A 150 W servo motor lies inside a robot's forearm and drives a belt. Design the plate that carries it. The origin is the motor's axis at its flange face, and the belt runs along x.

The motor has a 30 mm pilot, 3 mm high, and four 4.5 mm holes on a 46 mm circle, at 45° to x. Its flange is 5 mm thick. The plate rests on two aluminium ledges, in the same plane as the flange face, which begin 21.5 mm above and below the axis. They have M4 threads at (±11.5, ±26.5). The milled space is 45 mm along x and 65 mm across.

The pulley's M4 set screw must be reached from the side, 11.5 mm above the flange. To tension the belt, the motor must shift at least 1 mm either way. Belt pull peaks near 130 N. The motor loses most of its heat through this plate.

Heat decides the material: 6061 carries it from the motor's flange to the ledges, and the plate is left bare. The outline is laser cut. Pilot, slots and threads are milled, because they locate the motor.

The plate is 40 x 64 mm, which leaves room to slide in the milled space. Four slots, 4.5 mm wide, let it move 1.5 mm either way along the belt. With about 3 kN in each screw and a friction of 0.1, the clamped plate holds 4 x 3 x 0.1 = 1.2 kN, far above the belt's pull.

It is 8 mm thick. An M4 x 12 screw through the motor's flange finds 7 mm of thread in it. The set screw's lower edge is 9.5 mm up, so a much thicker plate would bury it. The 30.1 mm hole goes right through, centres the motor and leaves room for the pulley's hub.

The model, in FreeCAD:

```python
"""Flange motor plate."""

import math
import FreeCAD as App
import Part
from FreeCAD import Vector

CLEAR = {4: 4.5}


def polar(radius, angle, centre=(0, 0)):
    return centre[0] + radius * math.cos(math.radians(angle)), centre[1] + radius * math.sin(math.radians(angle))


def ring(pcd, count, start=0, centre=(0, 0)):
    return [polar(pcd / 2, start + k * 360 / count, centre) for k in range(count)]


def grid(us, vs):
    return [(u, v) for u in us for v in vs]


def mirrored(half):
    """Corners below the u axis, from left to right, and their images above it."""
    return half + [(u, -v, r) for u, v, r in reversed(half) if v]


def outline(corners):
    """The face inside an outline of (u, v, radius) corners."""
    arcs = []
    for before, (u, v, r), after in zip(corners[-1:] + corners, corners, corners[1:] + corners[:1]):
        corner = Vector(u, v, 0)
        a = (Vector(before[0], before[1], 0) - corner).normalize()
        b = (Vector(after[0], after[1], 0) - corner).normalize()
        half = a.getAngle(b) / 2
        reach = r / math.tan(half)
        middle = corner + (a + b).normalize() * (r / math.sin(half) - r)
        arcs.append((corner + a * reach, middle, corner + b * reach))
    edges = []
    for arc, following in zip(arcs, arcs[1:] + arcs[:1]):
        edges.append(Part.Arc(*arc).toShape())
        edges.append(Part.LineSegment(arc[2], following[0]).toShape())
    return Part.Face(Part.Wire(edges))


def slot(centre, travel, width):
    """The face of a slot along x, with round ends."""
    u, v = centre
    half, r = travel / 2, width / 2
    a, b = Vector(u - half, v - r, 0), Vector(u + half, v - r, 0)
    c, d = Vector(u + half, v + r, 0), Vector(u - half, v + r, 0)
    return Part.Face(Part.Wire([
        Part.LineSegment(a, b).toShape(),
        Part.Arc(b, Vector(u + half + r, v, 0), c).toShape(),
        Part.LineSegment(c, d).toShape(),
        Part.Arc(d, Vector(u - half - r, v, 0), a).toShape(),
    ]))


# AC servo motor 150 W, 40 frame
pilot = (30, 3)  # diameter, height
pcd = 46
screw = 4

MOTOR_PLATE_THICKNESS = 8
PLATE_SCREWS = grid((-11.5, 11.5), (-26.5, 26.5))  # about the motor's axis
PLATE_OUTLINES = mirrored([(-20, -20, 5), (-18.5, -32, 5), (18.5, -32, 5), (20, -20, 5)])
PLATE_SLOT = 3  # travel for tensioning a belt

plate = outline(PLATE_OUTLINES).extrude(Vector(0, 0, MOTOR_PLATE_THICKNESS))

tools = []
for spot in PLATE_SCREWS:
    tool = slot(spot, PLATE_SLOT, CLEAR[4]).extrude(Vector(0, 0, MOTOR_PLATE_THICKNESS + 2))
    tools.append(tool.translated(Vector(0, 0, -1)))

tools.append(Part.makeCylinder((pilot[0] + 0.1) / 2, MOTOR_PLATE_THICKNESS + 2, Vector(0, 0, -1)))

# Threads are plain, at the major diameter
for u, v in ring(pcd, 4, 45):
    tools.append(Part.makeCylinder(screw / 2, MOTOR_PLATE_THICKNESS + 2, Vector(u, v, -1)))

result = plate.cut(tools)
Part.show(result)
```
